Two identical pins hold the jaws in the frame of a locking clamp, 200,000 a year in all. One backs up a brazed joint. The other is the pivot of the moving jaw and carries 3,200 N across its axis. Both pass through two hardened steel cheeks, each 2 mm thick, with their outer faces 9.8 mm apart. The jaw between them is 5.5 mm thick at the pivot and must stay free to turn, with 0.15 mm a side. All holes are 5.15 mm. The pin must never come loose, and no user needs to remove it. The clamp is at most 20 mm thick, and nothing sharp may stand out on its sides. It works in damp and dirt.

A joint that is never undone, in these numbers, calls for a rivet. The shank is 5 mm, which leaves 0.15 mm of play in the holes. It is cut at two planes, so 3,200 N over 2 x 19.6 mm² gives 82 MPa in shear. The cheeks see 3,200 / (2 x 2 x 5) = 160 MPa of bearing pressure.

23MnB4 carries this without hardening, and the tail must stay soft, because the second head is formed in place. The blank is cold headed from drawn wire with one head and barrel plated.

Both heads are domed, 7 mm across and 1.7 mm high, with a 0.3 mm rim, so they do not catch the hand. The set rivet is 13.2 mm long over its heads, well inside the clamp's thickness. The setting tool must stop with 9.8 mm between the heads; pressed further, the cheeks would close on the jaw.

The model, in CadQuery:

```python
"""Frame rivet."""

import math

import cadquery as cq

JAW_T = 5.5
FRAME_T = 2
SHEET_T = 1.5
SIDE_PLAY = 0.15
INSIDE = JAW_T / 2 + SIDE_PLAY  # half the gap between the cheeks
CHEEK, FRAME_CHEEK = INSIDE + SHEET_T, INSIDE + FRAME_T
RIVET = (5, 7, 1.7, CHEEK)
HEAD_RIM = 0.3
FRAME_RIVET = (*RIVET[:3], FRAME_CHEEK)
sizes = FRAME_RIVET

shank, head_d, head_h, cheek = sizes
crown, rim = cheek + head_h, cheek + HEAD_RIM

# Domed heads: spherical, centred on the rivet's axis
rise = crown - rim
dome_r = ((head_d / 2) ** 2 + rise**2) / (2 * rise)
half_angle = math.atan2(rise, head_d / 2)
mid_x = dome_r * math.sin(half_angle)
mid_z = crown - dome_r * (1 - math.cos(half_angle))

pin = (
    cq.Workplane("XZ")
    .moveTo(0, crown)
    .threePointArc((mid_x, mid_z), (head_d / 2, rim))
    .lineTo(head_d / 2, cheek)
    .lineTo(shank / 2, cheek)
    .lineTo(shank / 2, -cheek)
    .lineTo(head_d / 2, -cheek)
    .lineTo(head_d / 2, -rim)
    .threePointArc((mid_x, -mid_z), (0, -crown))
    .close()
    .revolve(360, (0, 0), (0, 1))
)

result = pin
```
